- Links a valve's air piston to its poppet through a guide bush.
- Datum: top of the poppet's boss, which has an M6 hole tapped 10.5 mm deep; the joint is then tack-welded.
- Bush: bronze, bore 11.11 mm, from 36.7 to 62.7 mm. An O-ring inside it, 10.82 mm bore and 1.78 mm cord, is pushed over from the top.
- Piston: aluminium, rests at 63.7 mm; bore 6.1 mm, 10 mm tall. An O-ring in its top, 6 mm bore and 1.5 mm cord, seals on the shank from 71.6 to 73.7 mm. A 3 mm washer and a 6 mm tall M6 nut clamp it at 4 Nm.
- Poppet and bellows are welded together; the bellows must never be twisted.
- Loads: 343 N push when shut, 125 N pull on opening; travel 15 mm.
- Greased, in air; bakes at 150 °C.
- Quantity: 1,500 a year.

A seal and a bronze bush both run on this part, so it is turned from 304 bar and ground to 11.06 mm, leaving 0.05 mm of play. 304 also takes the tack weld to the poppet.

The top of the ground length tapers by 1 mm on the diameter, so the O-ring slides on without being cut. That leaves a shoulder 10.06 mm across. With the piston's 6.1 mm bore it offers 50 mm². The nut's clamp of about 3.3 kN (4 Nm / 0.2 × 6 mm) presses it at 66 MPa, which aluminium bears.

The M6 shank is 22 mm long and holds 19 mm of piston, washer and nut. Only its top 11 mm are threaded; below that it stays smooth at 6 mm, because the piston's O-ring would leak air along a thread. A hexagon socket in its end takes a 3 mm key, which holds the stem while the nut is tightened, so no torque reaches the bellows.

The lower stud has a 4.6 mm relief under the shoulder, so it screws fully home. The 125 N pull makes 7.5 MPa there.

The part in build123d (millimetres):

```python
"""Stem. M6 at both ends, with a lead-in for the stem seal; a key in the top holds it, so that no torque reaches the bellows."""

from build123d import *

KF_LAND = 4.5
CAP_FLOOR = 1
EDGE = 0.3  # broken edges
LEAD_IN = 1  # where an O-ring slides on, in length and on the diameter
SHELL_H = 43.5
TUBE_H = 24
CONE_H = 13
SEAT_H = 10.5
FLANGE_H = 15
BONNET_H = 12.7
SPIGOT_H = 5
BOSS_TOP = 16
STEM_D = 11.06
M6 = 6
STUD_L = 9
SHANK_L = 22
RELIEF_D = 4.6
RELIEF_W = 2
KEY, KEY_PLAY, KEY_DEPTH, KEY_DRILLED = 3, 0.05, 3.5, 4.5  # the hexagon socket in its top
PISTON_GAP = 1
TUBE_Z = CAP_FLOOR + KF_LAND
CONE_Z = TUBE_Z + TUBE_H
SEAT_Z = CONE_Z + SEAT_H
FLANGE_Z = CONE_Z + CONE_H + SHELL_H
BONNET_Z = FLANGE_Z + FLANGE_H
FOOT_Z = BONNET_Z + BONNET_H
BUSH_Z = FOOT_Z + SPIGOT_H
PISTON_Z = BUSH_Z + PISTON_GAP
STEM_Z = SEAT_Z + BOSS_TOP
STEM_L = PISTON_Z - STEM_Z


def half_section(*corners):
    """The half section of a round piece, from corners given as (diameter, z)."""
    with BuildSketch(Plane.XZ) as sketch:
        with BuildLine():
            Polyline([(d / 2, z) for d, z in corners], close=True)
        make_face()
    return sketch.sketch


def drilling(d, depth):
    """What a 118 degree drill takes out, down from z = 0."""
    with BuildPart(mode=Mode.PRIVATE) as hole:
        revolve(half_section((0, 0), (d, 0), (d, -depth), (0, -depth - 0.3 * d)), Axis.Z)
    return hole.part


def rims(part, d):
    """The round edges of one diameter, lowest first."""
    return part.edges().filter_by(GeomType.CIRCLE).filter_by(lambda e: abs(2 * e.radius - d) < 0.001).sort_by(Axis.Z)


top = STEM_L + SHANK_L
pilot = drilling(KEY, KEY_DRILLED)
with BuildPart() as stem:
    revolve(half_section((0, -STUD_L), (M6, -STUD_L), (M6, -RELIEF_W), (RELIEF_D, -RELIEF_W), (RELIEF_D, 0), (STEM_D, 0),
                         (STEM_D, STEM_L - LEAD_IN), (STEM_D - LEAD_IN, STEM_L), (M6, STEM_L), (M6, top), (0, top)), Axis.Z)
    chamfer([rims(stem, M6)[0], rims(stem, M6)[-1]], 2 * EDGE)
    with Locations((0, 0, top)):
        add(pilot, mode=Mode.SUBTRACT)
    with BuildSketch(Plane.XY.offset(top)):
        RegularPolygon((KEY + KEY_PLAY) / 2, 6, major_radius=False)
    extrude(amount=-KEY_DEPTH, mode=Mode.SUBTRACT)

result = stem.part
```
